A badge reel 34 mm across and 10.5 mm thick has to hang on belts up to 4 mm thick, and be pushed on and off without threading; the datum is the centre of its flat back, with y up and z toward the front. The case offers a bed 10.3 mm wide with its floor at z 1, closed at y 3.55, carrying a catch 4 mm wide and 0.5 mm high from y 5.4 to 7.6; a roof 0.45 mm above the floor starts at y 10.2, and the back is open below it from y 9 upward. The reel may be tugged downward with 30 N, sweat and rain reach the piece, it may stand at most 7.5 mm behind the case, and 500,000 are wanted each year.

Spring, hook and fastening can be one strip of 301 stainless, 10 x 0.4 mm, blanked in a die and bent on a multi-slide. The inside bends are 1.6 mm, four times the thickness.

The short leg lies under the roof with 0.05 mm to spare. Its 4.8 x 2.4 mm window drops over the catch, and its rounded end stops in the bed. The strip then turns out through the open back into a crown with a 4.5 mm throat. A belt's edge sits in that crown, which therefore takes the downward tug.

The tongue leans 13° back toward the case and touches it at y -7.7. The model shows it fitted: free, the crown is bent 7° further, so that the tongue presses on the case with about 3 N, and a 4 mm belt adds some 6 N. The tip flares away to a 4.7 mm mouth that leads the belt in, and ends about 5.1 mm behind the case. With an estimated 9 N on a 4 mm belt, the crown carries 9 x 21.7/0.267 = 730 MPa, and the tug adds 30 x 3.2/0.267 = 360 MPa. Together that is up to 1090 MPa, past the 965 MPa yield of full-hard 301, so the strip has to be rolled harder, to a yield of at least 1200 MPa (tensile strength about 1500 MPa), and bent across its rolling direction. The bends, and the crown's set after a tug, are to be tested.

The model, in CadQuery:

```python
"""Belt clip, drawn as fitted, with its tongue resting on the case."""

from math import cos, copysign, radians, sin
import cadquery as cq

THIN_WALL = 1
BOSS_D = 7
CLIP_T, CLIP_W, CLIP_R, CLIP_CORNER = 0.4, 10, 1.6, 2
CLIP_END, CLIP_TOP, CLIP_THROAT, CLIP_TIP = BOSS_D / 2 + 0.1, 12.2, 4.5, 7  # the short leg's stop is the closed end of its bed, backed by a boss 7 mm across in the middle of the case
CLIP_LEAN = 13
CLIP_FLARE = 51
PIP_W = 4
PIP_L = 2.2
PIP_Y = 5.4
WINDOW_W, WINDOW_L, WINDOW_R = PIP_W + 0.8, PIP_L + 0.2, 0.3


def bent_strip(start, heading, moves, thickness):
    """The closed outline of a bent strip, in YZ; a move is a length, or (degrees to the left, radius)."""
    x, y, ahead = *start, radians(heading)
    legs = []  # begin, middle (of a bend only) and end, each as x, y, heading
    for move in moves:
        begin = (x, y, ahead)
        if isinstance(move, tuple):
            turn, r = radians(move[0]), copysign(move[1], move[0])
            cx, cy = x - r * sin(ahead), y + r * cos(ahead)
            middle, end = [(cx + r * sin(a), cy - r * cos(a), a) for a in (ahead + turn / 2, ahead + turn)]
        else:
            middle, end = None, (x + move * cos(ahead), y + move * sin(ahead), ahead)
        legs.append((begin, middle, end))
        x, y, ahead = end

    def beside(station, side):
        px, py, a = station
        return px - side * sin(a), py + side * cos(a)

    def draw(outline, middle, end, side):
        if middle is None:
            return outline.lineTo(*beside(end, side))
        return outline.threePointArc(beside(middle, side), beside(end, side))

    half = thickness / 2
    outline = cq.Workplane("YZ").moveTo(*beside(legs[0][0], half))
    for begin, middle, end in legs:
        outline = draw(outline, middle, end, half)
    outline = outline.lineTo(*beside(legs[-1][2], -half))
    for begin, middle, end in reversed(legs):
        outline = draw(outline, middle, begin, -half)
    return outline.close()


def clip_moves():
    """From the short leg's end: over the crown, down the tongue to the shell's back, and out at the tip."""
    r, lean = CLIP_R + CLIP_T / 2, radians(CLIP_LEAN)
    web = THIN_WALL + CLIP_THROAT - 2 * CLIP_R
    tongue = (CLIP_THROAT - 2 * r * (1 - cos(lean))) / sin(lean)
    return [CLIP_TOP - CLIP_END, (-90, r), web, (-90 - CLIP_LEAN, r), tongue, (CLIP_FLARE, r), CLIP_TIP]


clip = (
    bent_strip((CLIP_END, THIN_WALL + CLIP_T / 2), 0, clip_moves(), CLIP_T)
    .extrude(CLIP_W / 2, both=True)
    .edges()
    .filter(lambda e: abs(e.Length() - CLIP_T) < 1e-4)
    .fillet(CLIP_CORNER)
)

# window for the pip
window = (
    cq.Workplane("XY", origin=(0, PIP_Y + WINDOW_L / 2, THIN_WALL))
    .rect(WINDOW_W, WINDOW_L)
    .extrude(CLIP_T)
    .edges("|Z")
    .fillet(WINDOW_R)
)

result = clip.cut(window)
```
